- Purpose: one of two beams inside a climbing robot's camera arm. It carries half the load from the head to the mast.
- Datum: x from the centreline, y aft from the scanner's axis, z off the wall, mm.
- Mast: a face at x 41, with M4 threads at y 82 and 95, z 192 and 215.
- Head bracket: a face at x 19.5, with M3 threads at y −215, z 355, 379 and 403.
- Grip lining: M3 threads on the inner side at (y −110, z 356) and (20, 288).
- Covers leave this room: below z 414; under a line falling aft at 27.5° from (−201, 414); over a line rising forward at 30.5° from (66, 229); at the head, down to z 345 ahead of y −203. Where these last two limits meet, the covers are rounded to 10.5 mm, with the centre at (−192, 369), and the room reaches to that round.
- Load, half share: 50 N toward the wall at y −260, or 75 N aft at z 293.
- Quantity: 60 a year.

All the load lies in the beam's own plane, so a plate on edge is the right section: 2.5 mm 5052 aluminium, laser-cut. Two slight bends, under 5° each, bring it in from the mast's width to the bracket's, and both ends lie flat on their faces.

Along the arm the outline keeps about 4 mm inside the room, which uses most of its height and leaves space for the covers' edges. The foot is 25.5 mm wide. There, 50 N at about 350 mm gives 17.5 N m, or 90 N/mm² across the upper pair of holes. Just behind the head the beam is thinnest, about 16 mm deep. The push of 75 N gives 7.4 N m and 67 N/mm² there. The sheet yields at about 160.

Stress gathers at the two inside corners, where the beam turns down to the head and to the mast. They get a 15 mm radius; outer corners get 3 mm.

The part in CadQuery (millimetres):

```python
"""Left spar."""

import math
import cadquery as cq

HALF = 110
M3_CLEAR = 3.4
M4_CLEAR = 4.5
BOOM_FOOT = (64, 50)
BOOM_TOP_Z = 417
KNUCKLE_Z = 342
UNDER_Z, UNDER_SLOPE = 227.5, 30.5  # where the underside leaves the column, and how steeply
OVER_Y, OVER_SLOPE = -201, 27.5  # where the back leaves the level top
GRIP_SCREWS_Y, GRIP_SCREW_IN = (-110, 20), 12  # where the liner is screwed to the spars
HEAD_Y = -260
BULKHEAD_T = 2
CAMERA_W = 29
MAST_HALF = 41
SPAR_T, SPAR_FOOT, SPAR_TIP, SPAR_REAR, SPAR_IN, SPAR_BENDS = 2.5, 185, -226, 101.5, 7, (70, -199)
SPAR_CORNER_R, SPAR_INSIDE_R = 3, 15  # outer corners; the inside ones at neck and heel, which carry the head
SPAR_SCREWS = [(y, z) for y in (82, 95) for z in (192, 215)]
CARRIER_HALF = 19.5
CARRIER_Y = (HEAD_Y + CAMERA_W / 2 + BULKHEAD_T, -207)
CARRIER_SCREWS = [(-215, 355), (-215, 379), (-215, 403)]


def spar_place(side, y, z):
    """On the inner face of a spar, between its bends; z looks outward."""
    run, fall = SPAR_BENDS[0] - SPAR_BENDS[1], MAST_HALF - CARRIER_HALF
    x = side * (CARRIER_HALF + fall * (y - SPAR_BENDS[1]) / run)
    return cq.Plane(origin=(x, y, z), xDir=(0, 0, 1), normal=(side * run, -fall, 0))


def under_z(y, inset=0.0):
    slope = math.radians(UNDER_SLOPE)
    return UNDER_Z + (BOOM_FOOT[0] - y) * math.tan(slope) + inset / math.cos(slope)


def over_z(y, inset=0.0):
    slope = math.radians(OVER_SLOPE)
    return BOOM_TOP_Z - (y - OVER_Y) * math.tan(slope) - inset / math.cos(slope)


BOOM_INSERTS = [spar_place(1, y, over_z(y, GRIP_SCREW_IN)) for y in GRIP_SCREWS_Y]


def round_corner(sketch, x, y, radius):
    """Fillet the corner of a sketch that lies at (x, y)."""
    return sketch.vertices(cq.selectors.NearestToPointSelector((x, y, 0))).fillet(radius).reset()


def bent(points, t, times=1):
    """The section of a strip, t thick, that lies to the left of these points and is bent with an inside radius of so many times t."""
    points = [cq.Vector(*p) for p in points]
    ways = [(b - a).normalized() for a, b in zip(points, points[1:])]
    left = [cq.Vector(-w.y, w.x) for w in (ways[0], *ways, ways[-1])]
    beside = [p + (a + b) * (t / (1 + a.dot(b))) for p, a, b in zip(points, left, left[1:])]
    section = cq.Sketch().polygon([*points, *reversed(beside), points[0]])
    for p, q, a, b in zip(points[1:], beside[1:], ways, ways[1:]):
        inner, outer = (q, p) if a.cross(b).z > 0 else (p, q)
        section = round_corner(section, inner.x, inner.y, times * t)
        section = round_corner(section, outer.x, outer.y, (times + 1) * t)
    return section


(knee, wrist), rear, top, jaw = SPAR_BENDS, SPAR_REAR, BOOM_TOP_Z - SPAR_IN, KNUCKLE_Z + SPAR_IN
heel, chin = knee + 6, CARRIER_Y[1]
corners = [(heel, SPAR_FOOT), (rear, SPAR_FOOT), (rear, over_z(rear, SPAR_IN)), (OVER_Y - 2, top), (SPAR_TIP, top), (SPAR_TIP, jaw), (chin, jaw)]
insides = [(y, under_z(y, SPAR_IN)) for y in (chin, heel)]
side = cq.Sketch().polygon([*corners, *insides, corners[0]])
for places, radius in ((corners, SPAR_CORNER_R), (insides, SPAR_INSIDE_R)):
    for y, z in places:
        side = round_corner(side, y, z, radius)

section = bent([(MAST_HALF, rear + 1), (MAST_HALF, knee), (CARRIER_HALF, wrist), (CARRIER_HALF, SPAR_TIP - 1)], SPAR_T)
spar = (
    cq.Workplane("XY", origin=(0, 0, SPAR_FOOT))
    .placeSketch(section)
    .extrude(top - SPAR_FOOT + 1)
    .intersect(cq.Workplane("YZ").placeSketch(side).extrude(HALF))
)
for d, places in ((M4_CLEAR, SPAR_SCREWS), (M3_CLEAR, CARRIER_SCREWS)):
    spar = spar.cut(cq.Workplane("YZ").pushPoints(places).circle(d / 2).extrude(HALF))
for place in BOOM_INSERTS:
    spar = spar.cut(cq.Workplane(place).workplane(offset=-1).circle(M3_CLEAR / 2).extrude(SPAR_T + 2))

result = spar
```
